Yearly need: 2,000, two for each delivery robot. The part is the turning outer half of a wheel hub motor; it carries tyre and magnets round a fixed stator.

Datum: wheel axis and the tyre's middle plane, outward positive.
- Tyre, bonded on: bore 140.06, 45 wide, centred.
- Magnet ring, bonded in: 123 outside, 30 long, centred. The air gap to the stator is only 0.6.
- Ball bearing 6003, 35 outside, from +13 to +23; its outer ring turns with this part.
- Windings end at +19, between radii 37 and 51.
- Inboard cover: seats at -23.5 with a 123 mm spigot 2.5 long; six M4 screws on a 131.5 circle.
- Room outward: to +45.

The tyre takes 560 N with bumps, and torque peaks at 18 N m. Dust and mop water must stay out on the outward side.

With a 0.6 mm air gap, magnet bore and bearing seat must share one axis. Both are turned in one chucking, together with the mouth that receives the cover. Apart from the tyre's seat, which is turned too, and the six threads, the rest can stay as cast, which suits a gravity die casting in A356: a closed cup with a 4 mm floor.

The rim lies between 123.06 and 140 mm, 8.5 mm thick. An M4 thread in its middle leaves 2.2 mm on either side. A 2 mm shoulder at +15 stops the magnets.

The bearing seat is 34.98 mm, a light press fit, because the outer ring turns. The hub is closed outward, so no seal is needed there. Six ribs stiffen the floor inside; they rise 2.5 mm and pass the windings by 1.5 mm.

At 18 N m the magnets' bond carries 293 N on 11,600 mm², or 0.03 MPa, so glue alone holds them.

CAD program (build123d, mm):

```python
"""Drum."""

import math
from build123d import *

CUT = Mode.SUBTRACT
UP = (0, 0, 1)
PITCH = {3: 0.5, 4: 0.7, 6: 1, 8: 1, 12: 1, 16: 1, 22: 1}  # ISO metric; coarse up to M6, fine from M8 on


def ring(radius, count, start=0):
    return [(radius * math.cos(a), radius * math.sin(a)) for a in (math.radians(start + k * 360 / count) for k in range(count))]


MAGNET_D = 123
MAGNET_L = 30
DRUM_D = 140
DRUM_MOUTH = -23.5
DRUM_FLOOR = 23
DRUM_END = 27
HUB_D = 46
WHEEL_BEARING, BEARING_GAP = (17, 22.8, 35, 10), 13  # 6003: bore, inner ring, outside, width
SEAT_GRIP = 0.02
COVER_BOLTS = ring(65.75, 6)
M4_THREAD = 10


def peg(d, start, end, draft=0, mode=Mode.ADD):
    """A round boss or hole, d across at its start, narrowing by the draft."""
    way, foot = Vector(end) - Vector(start), (Align.CENTER, Align.CENTER, Align.MIN)
    with Locations(Plane(start, z_dir=way)):
        if draft:
            Cone(d / 2, d / 2 - way.length * math.tan(math.radians(draft)), way.length, align=foot, mode=mode)
        else:
            Cylinder(d / 2, way.length, align=foot, mode=mode)


def tap_drill_depth(d, length):
    """To the drill's point, under a thread of that length."""
    return round(length + 3 * PITCH[d] + 0.3 * d, 1)


def blind_thread(d, length, mouth, way):
    mouth, way, core = Vector(mouth), Vector(way), d - PITCH[d]
    peg(d, mouth, mouth + way * length, mode=CUT)
    peg(core, mouth, mouth + way * (tap_drill_depth(d, length) - 0.25 * core), mode=CUT)


def level(z):
    return Plane.XY.offset(z)


def outline(plane, points):
    with BuildSketch(plane) as sketch:
        with BuildLine():
            Polyline(*points, close=True)
        make_face()
    return sketch.sketch


def pad(plane, width, height, radius, *centres):
    """Rounded rectangles; a radius of half the smaller side gives slots."""
    with BuildSketch(plane) as sketch:
        with Locations(*(centres or [(0, 0)])):
            if 2 * radius >= min(width, height):
                SlotOverall(max(width, height), min(width, height), rotation=90 * (height > width))
            else:
                RectangleRounded(width, height, radius)
    return sketch.sketch


def push(sketch, way, draft=0, mode=Mode.ADD):
    """Extrudes a sketch along a vector, narrowing by the draft."""
    way = Vector(way)
    faces = [face if face.normal_at().dot(way) > 0 else -face for face in sketch.faces()]
    extrude(faces, way.length, dir=way.normalized(), taper=draft, mode=mode)


def turned(profile, arc=360, mode=Mode.ADD):
    """Revolves radius, z points about z; an arc lies evenly about +y."""
    start = math.radians(90 - arc / 2)
    plane = Plane((0, 0, 0), x_dir=(math.cos(start), math.sin(start), 0), z_dir=(math.sin(start), -math.cos(start), 0))
    revolve(outline(plane, profile).faces(), Axis.Z, arc, mode=mode)


def drum_section():
    seat, bore, rim, stop = (WHEEL_BEARING[2] - SEAT_GRIP) / 2, MAGNET_D / 2 + 0.03, DRUM_D / 2, BEARING_GAP + WHEEL_BEARING[3]
    return [(0, DRUM_END + 2), (20, DRUM_END + 2), (26, DRUM_END), (rim - 1, DRUM_END), (rim, DRUM_END - 1), (rim, DRUM_MOUTH + 0.5), (rim - 0.5, DRUM_MOUTH),
            (bore + 0.4, DRUM_MOUTH), (bore, DRUM_MOUTH + 0.4), (bore, MAGNET_L / 2), (bore - 2, MAGNET_L / 2), (bore - 2.3, DRUM_FLOOR - 3), (bore - 5.3, DRUM_FLOOR),
            (HUB_D / 2 + 3.4, DRUM_FLOOR), (HUB_D / 2 + 0.4, DRUM_FLOOR - 3), (HUB_D / 2, BEARING_GAP), (seat + 0.5, BEARING_GAP), (seat, BEARING_GAP + 0.5),
            (seat, stop), (14, stop), (13, stop + 2), (0, stop + 2)]


def drum_ribs():
    for k in range(6):
        push(Rot(0, 0, 60 * k + 30) * pad(level(DRUM_FLOOR + 1), 41, 4, 1, (41, 0)), (0, 0, -3.5), 5)


with BuildPart() as drum:
    turned(drum_section())
    drum_ribs()
    for x, y in COVER_BOLTS:
        blind_thread(4, M4_THREAD, (x, y, DRUM_MOUTH), UP)

result = drum.part
```
